A welding robot's turret passes a 14 mm welding lead and an 8 mm gas hose out through a window in its rear wall; this piece covers the window and holds an M20×1.5 right-angle welding terminal (27 mm across flats, 28 mm deep behind its seat) and an M10×1 gas elbow (14 mm across flats), both facing out to the turret's right. Take the lower of two M5 threads in the turret's flat right side as datum: the other is 51 mm above it, the rear wall, which is left as cast, starts 9.5 mm behind it at the side face and leans back 1.5° from there, and the window spans 24 to 102 mm inward from the side face and 16 to 56 mm up. The fixed base sweeps past 38 mm below the datum, spatter and grinding dust fall on everything, and 1,000 are needed a year.

The piece is a shallow tray that has to hold two fittings on a face square to the wall it covers. Folded sheet does both in one part, so I use 2 mm S235, laser cut and bent.

A back panel carries four flanges. Three are cut parallel to the rear wall and 2 mm short of it: they run 43.5 mm past their bends at the inner end and 46.4 mm at the outer. Cut square at 45 mm, they would end only 0.5 mm from the wall at the inner end. That is too close: a sand-cast wall can stand 1 mm or more out of place, and the screw holes give only 0.25 mm. The fourth runs 66 mm, so that it laps onto the turret's side face and takes both M5 screws. The same flange carries the terminal in a 20.5 mm hole and the elbow in a 10.5 mm hole, 33 mm behind the screws.

The holes are 33 mm apart. The corners of the two hexagons reach 15.6 and 8.1 mm, which leaves 9 mm between them. Inside, 48 mm from wall to back panel gives the lead room to turn. The underside stays 22 mm above the base.

The corners are not welded; gaps of about 4 mm remain, which is the price of a plain folded part. Left open, they would let the dirt in: seen from above, both upper corners are 3 mm wide and the joint along the wall 2 mm, so spatter and dust would fall on lead and hose and through the window. A bead of silicone therefore closes the two upper corners after painting, before the box is fitted, and another closes the top edge along the wall once it is screwed on. That second bead is cut and renewed whenever the box comes off. The lower edge stays open as a drain.

CAD program (build123d, mm):

```python
"""Rear box.

It lies on its back panel: x runs inward from the turret's right, y up from the floor, z forward to the turret.
The datum, the lower M5 thread in the side face, is at x = -172, y = 194, z = 62.
REAR_BACK and the first figure of each screw and outlet count from the robot's axis, front to back; z = 0 is at -230 there.
"""

import math
from dataclasses import dataclass
from build123d import *

CLEAR = {3: 3.4, 4: 4.5, 5: 5.5, 6: 6.6, 8: 9, 10: 11, 12: 13, 14: 15.5}
WAYS = {"+X": (1, 0, 0), "-X": (-1, 0, 0), "+Y": (0, 1, 0), "-Y": (0, -1, 0), "+Z": (0, 0, 1), "-Z": (0, 0, -1)}


def along(way, origin=(0, 0, 0)):
    """The place of a round piece whose own z points that way."""
    return Plane(origin, x_dir=(0, 1, 0) if way[1] == "X" else (1, 0, 0), z_dir=WAYS[way]).location


def rectangle(u0, u1, v0, v1, r=0):
    return [(u0, v0, r), (u1, v0, r), (u1, v1, r), (u0, v1, r)]


def wrap(circles):
    """The outline that runs anticlockwise round circles (u, v, r); a negative r is a hollow corner."""
    normals = [math.atan2(b[1] - a[1], b[0] - a[0]) - math.acos((a[2] - b[2]) / math.dist(a[:2], b[:2])) for a, b in zip(circles, [*circles[1:], circles[0]])]
    rim = lambda c, angle: (c[0] + c[2] * math.cos(angle), c[1] + c[2] * math.sin(angle))
    edges = []
    for k, c in enumerate(circles):
        arrive, leave = normals[k - 1], normals[k]
        if c[2]:
            turn = (leave - arrive) % math.tau if c[2] > 0 else -((arrive - leave) % math.tau)
            edges.append(Edge.make_three_point_arc(rim(c, arrive), rim(c, arrive + turn / 2), rim(c, leave)))
        edges.append(Edge.make_line(rim(c, leave), rim(circles[(k + 1) % len(circles)], leave)))
    return Face(Wire(edges))


def rounded(corners):
    """The outline through corners (u, v, radius), anticlockwise."""
    circles = []
    for k, (u, v, r) in enumerate(corners):
        back, on = ((Vector(*c[:2]) - Vector(u, v)).normalized() for c in (corners[k - 1], corners[(k + 1) % len(corners)]))
        centre = Vector(u, v) + (back + on) * (r / abs(on.cross(back).Z) if r else 0)
        circles.append((centre.X, centre.Y, math.copysign(r, on.cross(back).Z)))
    return wrap(circles)


def block(x0, x1, y0, y1, z0, z1, r=0):
    with BuildPart() as part:
        with Locations((x0, y0, z0)):
            Box(x1 - x0, y1 - y0, z1 - z0, align=Align.MIN)
        if r:
            fillet(part.edges(), r)
    return part.part


def rod(way, origin, d, length):
    return along(way, origin) * Solid.make_cylinder(d / 2, length)


@dataclass
class Flange:
    """Folded from the edge start-end of a sheet that lies to its left; a positive angle folds up. holes: (along the edge, past the bend, d)."""
    start: tuple
    end: tuple
    angle: float
    length: float
    holes: tuple = ()


@dataclass
class Sheet:
    """A sheet on z = 0. holes: (x, y, d), cut; taps: (x, y, thread), drilled and tapped; windows: outlines."""
    thickness: float
    outline: Face
    holes: list = ()
    taps: list = ()
    windows: list = ()
    flanges: list = ()
    radius: float = 0

    def root(self, flange):
        """x along the flange's edge, y into the sheet."""
        return Plane((*flange.start, 0), x_dir=Vector(*flange.end) - Vector(*flange.start), z_dir=(0, 0, 1)).location

    def hinge(self, flange):
        return self.thickness + self.radius if flange.angle > 0 else -self.radius

    def leg(self, flange):
        """The same place at the end of the bend."""
        return self.root(flange) * Pos(0, 0, self.hinge(flange)) * Rot(-flange.angle, 0, 0) * Pos(0, 0, -self.hinge(flange))


def sized(points, d):
    return [(*p[:2], d) for p in points]


TURRET_SIDE = -172
REAR_SCREWS = [(-168, 194), (-168, 245)]
REAR_BACK, REAR_LEFT, REAR_LOW, REAR_HIGH, REAR_DEPTH = -230, -62, 182, 254, 47  # the depth is cut back along the wall
WALL_AT_SIDE, WALL_LEAN, WALL_GAP = 52.5, 1.5, 2  # the cast rear wall: its z at the side face, its lean in degrees, and the clearance to it
WELD_OUTLET, GAS_OUTLET = (-201, 206), (-201, 239)
REAR_RIGHT = TURRET_SIDE + 2
REAR_BOX = Sheet(2, rounded(rectangle(REAR_RIGHT, REAR_LEFT, REAR_LOW, REAR_HIGH)), radius=2, flanges=[
    Flange((REAR_RIGHT + 1, REAR_LOW), (REAR_LEFT - 1, REAR_LOW), 90, REAR_DEPTH),
    Flange((REAR_LEFT - 1, REAR_HIGH), (REAR_RIGHT + 1, REAR_HIGH), 90, REAR_DEPTH),
    Flange((REAR_LEFT, REAR_LOW + 1), (REAR_LEFT, REAR_HIGH - 1), 90, REAR_DEPTH),
    Flange((REAR_RIGHT, REAR_HIGH - 1), (REAR_RIGHT, REAR_LOW + 1), 90, 66,
           [(REAR_HIGH - 1 - z, x - REAR_BACK - 4, d) for x, z, d in [*sized(REAR_SCREWS, CLEAR[5]), (*WELD_OUTLET, 20.5), (*GAS_OUTLET, 10.5)]])])
sheet = REAR_BOX

t = sheet.thickness
with BuildPart() as part:
    with BuildSketch():
        add(sheet.outline)
        for window in sheet.windows:
            add(window, mode=Mode.SUBTRACT)
        for x, y, d in [*sheet.holes, *sheet.taps]:
            with Locations((x, y)):
                Circle(d / 2, mode=Mode.SUBTRACT)
    extrude(amount=t)
    for flange in sheet.flanges:
        width = math.dist(flange.start, flange.end)
        hinge = Axis((0, 0, sheet.hinge(flange)), (-math.copysign(1, flange.angle), 0, 0))
        add(sheet.root(flange) * Solid.revolve(Plane.XZ * rounded(rectangle(0, width, 0, t)), abs(flange.angle), hinge))
        add(sheet.leg(flange) * block(0, width, -flange.length, 0, 0, t))
        for s, h, d in flange.holes:
            add(sheet.leg(flange) * rod("+Z", (s, -h, 0), d, t), mode=Mode.SUBTRACT)
    # The three short flanges end parallel to the wall. Silicone closes the top edge there, and the two upper corners
    add(Pos(TURRET_SIDE, 0, WALL_AT_SIDE - WALL_GAP) * Rot(0, WALL_LEAN, 0) * block(1, 120, REAR_LOW - 10, REAR_HIGH + 10, 0, 10), mode=Mode.SUBTRACT)

result = part.part
```
